At the tail of a racing drone one piece must hold two antenna tubes, a buzzer and the battery leads, and go on by hand over a 4.5 mm knurled post, 20 mm long between two plates. From the post's axis at the upper plate's underside, the 3 mm tubes leave at 7.3 mm either side and 9.2 mm behind, leaning back 45°, and each takes in a 0.8 mm aerial wire at its foot; the 9 × 4.2 mm buzzer faces rearward; two 2.2 mm leads run fore and aft side by side, centred 6.5 mm to the right and 14.7 mm down, and take the tug of unplugging through a 2.5 mm cable tie; and the 2 mm upper plate ends in a blunt point 4.0 mm behind the axis. The shop cannot print flexible plastics, and it needs 5,000 a year.

Leaning sockets, a rearward pocket and an upright bore would need a mould with several slides. Powder printing in PA12 makes them together without a tool. Printed holes come out small, so the gripping ones are reamed.

PA12 is stiff, so every grip is slit. The collet round the post is 19.7 mm long, 0.3 mm less than the gap between the plates. Only its lowest 8 mm grips, reamed to 4.4 mm and opened by a 0.8 mm slit. The rest is bored 4.9 mm and slides freely over the knurl. The tube sockets are 2.9 mm, slit along the back, with flared mouths.

A V-shaped recess fits round the upper plate's point with 0.3 mm of play and stops the holder turning. The buzzer is glued into a 9.2 mm pocket, with a slot below for its wires. A 2 mm thick saddle rests on top of the battery leads, with a slot for the tie, so a tug on the plug ends at the post.

The part in build123d (millimetres):

```python
"""Tail holder. Its slit collet springs onto the knurled rear post. The plates shut it in, and the top plate's rear point keeps it from turning."""

from build123d import *

UP = (Align.CENTER, Align.CENTER, Align.MIN)
SIDES = (-1, 1)
BOTTOM_T = 2.5
TOP_T = 2
POST_D = 4.5
POST_H = 20
BATTERY_PAD_T = 2
BELLY = BATTERY_PAD_T
DECK = BELLY + BOTTOM_T
CEILING = DECK + POST_H
REAR_POST_Y = 26.3
NOTCH_END = -27.3
TOP_HALF = [(0, 30.5, 1), (2.6, 28.9, 2), (8.4, 28.9, 3), (10.3, 24.5, 8), (11.3, 20.3, 6), (15.6, 14.6, 8), (15.7, 7.6, 10), (13, 1, 10),
            (13.4, -5.3, 10), (19.3, -14.8, 4), (15.3, -20.7, 10), (12.2, NOTCH_END, 0.5), (8.3, NOTCH_END, 0.6), (7.5, -24.5, 3)]
ESC_T = 1.2
SPACERS = (3, 5, 5)
ESC_Z = DECK + SPACERS[0]
TUBE_X, TUBE_Y, TUBE_LEAN = 7.3, 35.5, 45  # where a tube leaves the holder
AERIAL_D = 3
AERIAL_BORE = 1.8
AERIAL_IN = 9.5
SOCKET_D, SOCKET_L, SOCKET_BACK, HOOD_W, HOOD_BACK, HOOD_H = 5.2, 11, 36.8, 11, 37.5, 11
COLLET_D, COLLET_H, COLLET_GRIP_H, COLLET_PLAY = 6.7, POST_H - 0.3, 8, 0.4  # covers the knurl from plate to plate
GRIP, SLIT, LEAD_IN, MOUTH_DEPTH = 0.1, 0.8, 0.3, 2.2  # the slit holes are reamed this much under their post and tubes, and spring open
BUZZER_D, BUZZER_H, BUZZER_PLAY, BUZZER_WIRE_X = 9, 4.2, 0.2, 4
BATTERY_LEAD_D = 2.2
BATTERY_LEAD_Z = ESC_Z + ESC_T + BATTERY_LEAD_D / 2
STRAIN_X, STRAIN_Y, SADDLE_L, SADDLE_T = -6.5, 25.7, 6, 2  # where both battery leads are tied to the tail holder
CABLE_TIE_W = 2.5
CABLE_TIE_T = 0.8


def aerial_seat(side):
    """At the foot of an antenna tube, with z along it. Zero is the underside of the top plate at the rear post."""
    return Location((side * TUBE_X, TUBE_Y - REAR_POST_Y, 0), (-TUBE_LEAN, 0, 0)) * Location((0, 0, -AERIAL_IN))


BUZZER_SEAT = Location((0, HOOD_BACK - REAR_POST_Y - BUZZER_H, TOP_T - HOOD_H / 2), (-90, 0, 0))

back, play = HOOD_BACK - REAR_POST_Y, 0.3
point, edge = [(x, y - REAR_POST_Y + play) for x, y, _ in TOP_HALF[:2]]
post, tube, seats = (POST_D - GRIP) / 2, (AERIAL_D - GRIP) / 2, [aerial_seat(side) for side in SIDES]
saddle = (STRAIN_Y - REAR_POST_Y, BATTERY_LEAD_Z + BATTERY_LEAD_D / 2 - CEILING)
with BuildPart() as part:
    with Locations([seat * Location((0, 0, AERIAL_IN - SOCKET_L)) for seat in seats]):
        Cylinder(SOCKET_D / 2, SOCKET_L + SOCKET_D, align=UP)
    with BuildSketch(Plane.YZ):
        Polygon((0, 0), (0, -5), (3, -5), (8, 0), align=None)
    extrude(amount=TUBE_X, both=True)
    split(bisect_by=Plane.XY, keep=Keep.BOTTOM)
    split(bisect_by=Plane.XZ.offset(REAR_POST_Y - SOCKET_BACK), keep=Keep.TOP)
    with BuildSketch(Plane.XY.offset(TOP_T)) as hood:
        Polygon((HOOD_W / 2, back), (-HOOD_W / 2, back), (-HOOD_W / 2, edge[1]), (-edge[0], edge[1]), point, edge, (HOOD_W / 2, edge[1]), align=None)
        fillet(hood.vertices().group_by(Axis.Y)[-1], 0.6)
    extrude(amount=-HOOD_H)
    with BuildSketch():
        Rectangle(COLLET_D - 1, point[1] + 1, align=(Align.CENTER, Align.MIN))
    extrude(amount=TOP_T - HOOD_H)
    # Saddle for the battery leads, with a slot for their tie
    with BuildSketch(Plane.XY.offset(saddle[1])):
        with Locations((0, saddle[0])):
            Rectangle(BATTERY_LEAD_D - STRAIN_X, SADDLE_L, align=(Align.MAX, Align.CENTER))
        with Locations((STRAIN_X + BATTERY_LEAD_D, saddle[0])):
            Rectangle(CABLE_TIE_T + 0.1, CABLE_TIE_W + 0.3, align=(Align.MIN, Align.CENTER), mode=Mode.SUBTRACT)
    extrude(amount=SADDLE_T)
    # Collet: only its slit lower end grips
    with Locations((0, 0, -COLLET_H)):
        Cylinder(COLLET_D / 2, COLLET_H, align=UP)
        Cylinder(post, COLLET_H, align=UP, mode=Mode.SUBTRACT)
        Cone(post + LEAD_IN, post, 2 * LEAD_IN, align=UP, mode=Mode.SUBTRACT)
        Box(COLLET_D, SLIT, COLLET_GRIP_H + 2, align=(Align.MIN, Align.CENTER, Align.MIN), mode=Mode.SUBTRACT)
    Hole((POST_D + COLLET_PLAY) / 2, COLLET_H - COLLET_GRIP_H)
    # Tube sockets, slit along the back, with flared mouths
    with Locations(seats):
        Cylinder(tube, AERIAL_IN, align=UP, mode=Mode.SUBTRACT)
        Cylinder(AERIAL_BORE / 2, AERIAL_IN, mode=Mode.SUBTRACT)
        with Locations((0, 0, AERIAL_IN - SOCKET_L)):
            Box(SLIT, SOCKET_D, SOCKET_L + SOCKET_D, align=(Align.CENTER, Align.MIN, Align.MIN), mode=Mode.SUBTRACT)
        with Locations((0, 0, AERIAL_IN - MOUTH_DEPTH)):
            Cone(tube, tube + LEAD_IN, 2 * LEAD_IN, align=UP, mode=Mode.SUBTRACT)
            with Locations((0, 0, 2 * LEAD_IN)):
                Cylinder(tube + LEAD_IN, AERIAL_IN, align=UP, mode=Mode.SUBTRACT)
    # Buzzer pocket; its wires, with their plug on, slip in from below
    with Locations(BUZZER_SEAT):
        Cylinder((BUZZER_D + BUZZER_PLAY) / 2, BUZZER_H, align=UP, mode=Mode.SUBTRACT)
        with Locations((BUZZER_WIRE_X, -1, BUZZER_H)):
            Box(1, HOOD_H / 2 + 1, 2 * back, align=(Align.CENTER, Align.MIN, Align.MAX), mode=Mode.SUBTRACT)

result = part.part
```
